A hand terminal for a laboratory robot has four keys, pressed with gloved and sometimes wet fingers, above a scroll wheel 38 mm across. Measure from the wheel's axis and the circuit board's top face. The front shell lies between 6 and 8 mm above the board. Its four openings are 23.8 × 11.8 mm, centred 17 mm to each side and 34 and 20.5 mm up; the lower two are cut off at the corner next to the wheel. A switch sits on the board under each. The wheel turns from 5.3 mm above the board upward. A display begins 43.5 mm up, and the shell's side walls are 35.7 mm out. The terminal is built 400 times a year.

Four separate caps would leave four gaps for liquid and four loose pieces to fit. One silicone mat closes all the openings from behind and gives the keys their spring, so it is pressed in a single mould.

The mat is 64 mm wide and 1.5 mm thick and lies against the shell's inner face. It ends 1.5 mm short of the display. An arc of 20 mm radius is cut from its lower edge, because the wheel turns at the same height and needs its 1 mm of room. Beside the cut corners of the shell's present lower openings this leaves the mat only 0.35 mm of lap on the shell, and the keys' 0.3 mm of play can take nearly all of it, so liquid can pass there. The lower keys' corners are therefore cut back 1 mm further, and the shell's designer is asked to cut the corners of the two lower openings back by the same 1 mm, square to the slanting edge. The lap is then 1.35 mm, of which the play leaves at least 1.05 mm. The two moulds must change together: in the present openings these keys would leave a gap of 1.3 mm at the slant.

The keys rise 3.2 mm from the mat and stand 1.2 mm proud of the shell, so a glove finds them. Their sides taper by 3° to leave the mould, with at least 0.3 mm clear in the openings. Six posts, 3 mm across and 4.5 mm long, stand on the board and hold the mat up against the shell: one at each corner, and two on the centre line between the keys, 23 and 39.5 mm up from the wheel's axis. The corner posts alone wouldn't hold its middle: they are 59 mm apart, and over that span the mat's own 6 g would make it sag about 3 mm when the terminal lies flat. It would drop onto the switches, leave the shell and give the keys almost no spring. The centre posts halve the span, and since sag goes with the span's fourth power, a sixteenth of it is left, less than 0.2 mm.

The model, in CadQuery:

```python
"""Keypad. One silicone mat, shut in between board and front, with a key over each switch. The wheel's axis is at x = 0, y = -48, and the board's top face is z = 0."""

import cadquery as cq

DRAFT = 1
TERMINAL_FRONT = 8
TERMINAL_WALL = 2
WHEEL_Y = -48
WHEEL_D = 38
KEY_X = (5.5, 28.5)
KEY_ROWS = (-14, -27.5)
KEY_H = 11
KEYPAD_T = 1.5

under = TERMINAL_FRONT - TERMINAL_WALL
top, low = KEY_ROWS[0] + 8, KEY_ROWS[1] - 8

# The mat, cut back around the wheel
mat = (
    cq.Workplane("XY", origin=(0, 0, under))
    .placeSketch(cq.Sketch().push([(0, (top + low) / 2)]).rect(64, top - low).reset().vertices().fillet(2))
    .extrude(-KEYPAD_T, taper=DRAFT)
)
wheel_room = (
    cq.Workplane("XY", origin=(0, WHEEL_Y, under))
    .circle((WHEEL_D + 2) / 2)
    .extrude(-KEYPAD_T, taper=-DRAFT)
)

# The keys on one side
inner, outer = KEY_X
upper, lower = KEY_ROWS
upper_key = (
    cq.Sketch()
    .push([((inner + outer) / 2, upper)])
    .rect(outer - inner, KEY_H)
    .reset()
    .vertices()
    .fillet(2)
)
lower_key = (
    cq.Sketch()
    .polygon(
        [
            (inner, lower + KEY_H / 2),
            (inner, lower + 2.25),
            (inner + 10.7, lower - KEY_H / 2),  # the slant leaves the mat its lap beside the wheel
            (outer, lower - KEY_H / 2),
            (outer, lower + KEY_H / 2),
            (inner, lower + KEY_H / 2),
        ]
    )
    .vertices()
    .fillet(2)
)
keys = (
    cq.Workplane("XY", origin=(0, 0, under))
    .placeSketch(upper_key, lower_key)
    .extrude(TERMINAL_FRONT + 1.2 - under, taper=3)
)

# The feet that stand on the board
points = [(x, y) for x in (-29.5, 29.5) for y in (top - 2.5, low + 2.5)] + [(0, top - 2.5), (0, WHEEL_Y + 23)]  # the last two hold up the middle, between the keys
feet = (
    cq.Workplane("XY", origin=(0, 0, under - KEYPAD_T))
    .pushPoints(points)
    .circle(3 / 2)
    .extrude(-(under - KEYPAD_T), taper=3)
)

result = mat.cut(wheel_room).union(keys).union(keys.mirror("YZ")).union(feet)
```
